The beam of a bin stirring machine rests on this part, at the lower end of a fixed vertical pipe. A chain sprocket's hub also sits on it, held only by a shear pin.

Requirements, with heights measured down from a step on the pipe:
- Pipe: 35 mm above the step, 30 mm below it, ending 58 mm down in an M30 x 1.5 thread for a 45 mm round nut, 7 mm high.
- A bronze bush flange, 52 mm outside, turns on the part's top face at one turn an hour with 4.5 kN on it.
- Sprocket hub: 36 mm bore, from 6.5 to 47.5 mm down. It must turn freely if the pin breaks, with 0.5 mm of end play above and below.
- Shear pin: 5 mm, 37 mm down, through hub, part and pipe; it lets go at up to 106 N m.
- Greased, damp air.
- Yearly need: 150.

One turned piece does both jobs: a flange for the beam and a barrel for the hub.

The flange is 60 mm across, so the 52 mm bush runs wholly on it. The pressure is about 4,500 N / 1,100 mm² = 4 MPa, low for greased bronze. Six millimetres of thickness leaves the hub its upper 0.5 mm of play, and the total length of 48 mm leaves the lower one above the nut.

The barrel is 35.9 mm in the hub's 36 mm bore, so the hub turns once the pin has gone. The 30.08 mm bore slides over the pipe's tail, and the nut draws the collar up against the step.

C45 resists wear on the running face and under the pin. I turn it from hollow bar and cross-drill 5.2 mm for the pin. Zinc covers the rest, with the seats masked.

The model, in CadQuery:

```python
"""Thrust collar. z = 0 is its top face, which meets the pipe's step.

SLEEVE_END, THRUST_TOP and SHEAR_Z are heights from the top of the beam, 104 above that step.
"""

import cadquery as cq

SHEAR_HOLE = 5.2
PRESS, RUN = 0.08, 0.06  # interference of a bush in its H7 seat, and play of a shaft
BUSH_PLAY = RUN + 0.75 * PRESS  # a bush's bore closes as it is pressed in
JOURNAL_D = 35
TAIL_D = 30
SLEEVE_BORE = 43
SLEEVE_END = -100
CENTRE_BUSH = dict(bore=JOURNAL_D + BUSH_PLAY, d=SLEEVE_BORE + PRESS, length=30, flange=52, lip=4)
THRUST_TOP = SLEEVE_END - CENTRE_BUSH["lip"]
THRUST_D, THRUST_T, THRUST_BARREL, THRUST_L = 60, 6, 36, 48
SHEAR_Z = -141

b, barrel = TAIL_D / 2 + 0.04, THRUST_BARREL / 2 - 0.05

# the nut draws it tight on the pipe's step; its top face carries the beam
collar = (
    cq.Workplane("XZ")
    .polyline([
        (b + 0.3, -THRUST_L),
        (barrel - 0.5, -THRUST_L),
        (barrel, -THRUST_L + 0.5),
        (barrel, -THRUST_T),
        (THRUST_D / 2, -THRUST_T),
        (THRUST_D / 2, 0),
        (b + 0.5, 0),
        (b, -0.5),
        (b, -THRUST_L + 0.3),
    ])
    .close()
    .revolve(360, (0, 0, 0), (0, 1, 0))
)

shear_hole = (
    cq.Workplane("YZ")
    .center(0, SHEAR_Z - THRUST_TOP)
    .circle(SHEAR_HOLE / 2)
    .extrude(THRUST_D, both=True)
)

result = collar.cut(shear_hole)
```
